In a delta robot, tension springs pull pairs of forearms together onto their ball joints. Each spring's hook hangs on a small steel pin, and this part goes between hook and pin.

- Pin: 3.92 mm journal, with 10.2 mm between its shoulder and a retaining clip.
- Hook: 2.4 mm stainless wire, open, 10.2 mm across inside. It must slip on over the part from the side of the clip.
- The wire should bear about 4 mm from the pin's axis; the spring then pulls 128 N.
- The forearm swings up to 40° either way against the spring, at up to 50 picks a minute over two shifts.
- The hook must stay square to the pin and in the middle of the journal.
- No grease, as food cartons pass below.
- 2,400 a year.

A bare hook would saw at the pin with every swing. The bush turns on the pin together with the hook, so the wire itself rubs on nothing. Acetal runs dry on steel, and the pressure is low: 128/(3.92 × 10) = 3.3 MPa.

It is turned from bar, reamed to 4 mm for 0.08 mm of play, and 10 mm long, which leaves 0.2 mm of float between shoulder and clip. The outside is 10 mm, so the 10.2 mm hook just passes over it.

A groove with a round floor of 1.25 mm radius runs round the middle. It is 0.9 mm deep and so 2.4 mm wide at its mouth; the wire's centre lies 0.3 mm outside that. It fits the 2.4 mm wire closely and keeps the hook square. Its floor is 8.2 mm across, which sets the wire 4.1 mm from the axis and leaves a 2.1 mm wall over the pin. One outer edge is chamfered.

The part in CadQuery (millimetres):

```python
"""Hook bush. It turns with the spring's hook as the forearm skews, so that the wire rubs on nothing."""

import cadquery as cq

LEAD = 0.5  # lead-in chamfer
BUSH_BORE = 4
BUSH_D, BUSH_L, BUSH_GROOVE, BUSH_GROOVE_W = 10, 10, 8.2, 2.5  # the round groove holds a hook square to the pin, so that the spring keeps the rod from rolling

BUSH_OUTSIDE = [(BUSH_D / 2 - LEAD, BUSH_L), (BUSH_D / 2, BUSH_L - LEAD), (BUSH_D / 2, 0)]

bush = (
    cq.Workplane("XZ")
    .polyline([*BUSH_OUTSIDE, (BUSH_BORE / 2, 0), (BUSH_BORE / 2, BUSH_L)])
    .close()
    .revolve(360, (0, 0, 0), (0, 1, 0))
)
groove = (
    cq.Workplane("XZ")
    .moveTo(BUSH_GROOVE / 2 + BUSH_GROOVE_W / 2, BUSH_L / 2)
    .circle(BUSH_GROOVE_W / 2)
    .revolve(360, (0, 0, 0), (0, 1, 0))
)

result = bush.cut(groove)
```
